- Holds a drone's landing leg together: it runs inside the hollow leg and draws skid, leg and top socket against each other.
- Datum: the skid's axis; distances run up the leg.
- Lower end: M5 thread in a nut inside the skid, from 6 to 13.9 mm. The nut is hollow inside 6 mm.
- Upper end: an M5 lock nut, 6.2 mm high, seats in the socket at 475.5 mm. The rod is turned from above by this nut.
- It passes 6 mm holes in skid and socket. In one leg it also pins a cross bar through a 5.2 mm hole.
- Pull: 330 N, if one foot sticks in mud at full thrust with no seed aboard.
- Mass counts, as it flies.
- 200 a year.

A straight 5 mm rod does the whole job. It runs from 4 mm, so that it passes right through the lower nut's thread, to 483 mm, about 1.3 mm beyond the lock nut. That makes it 479 mm long. Both ends have 14 mm of M5 thread and a 0.5 mm chamfer to find the lower nut blind. With the lock nut run on, it acts as a long screw.

The mud load puts 330 N on 14.2 mm², or 23 MPa, so most of the strength is left for tightening. I choose 7075-T6 because it stands a firm preload and weighs 26 g, where steel would weigh 74 g. The wire is straightened and cut on the bending machine without a bend, then threaded.

The part in CadQuery (millimetres):

```python
"""Tie rod. z = 0 is its lower end, 4 mm up the leg from the skid's axis."""

import math
import cadquery as cq


def cos(degrees):
    return math.cos(math.radians(degrees))


LEAD_IN = 0.5
BODY_Z = 510
PLATE_T = 2
ROOT_H = 48
LOWER_Z = BODY_Z - ROOT_H / 2 - PLATE_T
LEG_D = 30
LEG_LEAN = 12
SKID_Z = LEG_D / 2
LEG_REACH = (LOWER_Z - SKID_Z) / cos(LEG_LEAN)
TIE_D = 5
TIE_TIP = 4
CUP_SEAT = 4
TIE_NUT = (8, 6.2)
TIE_L = round(LEG_REACH - CUP_SEAT + TIE_NUT[1] + 1.5 - TIE_TIP)

result = (
    cq.Workplane("XY")
    .circle(TIE_D / 2)
    .extrude(TIE_L)
    .edges("%CIRCLE")
    .chamfer(LEAD_IN)
)
```
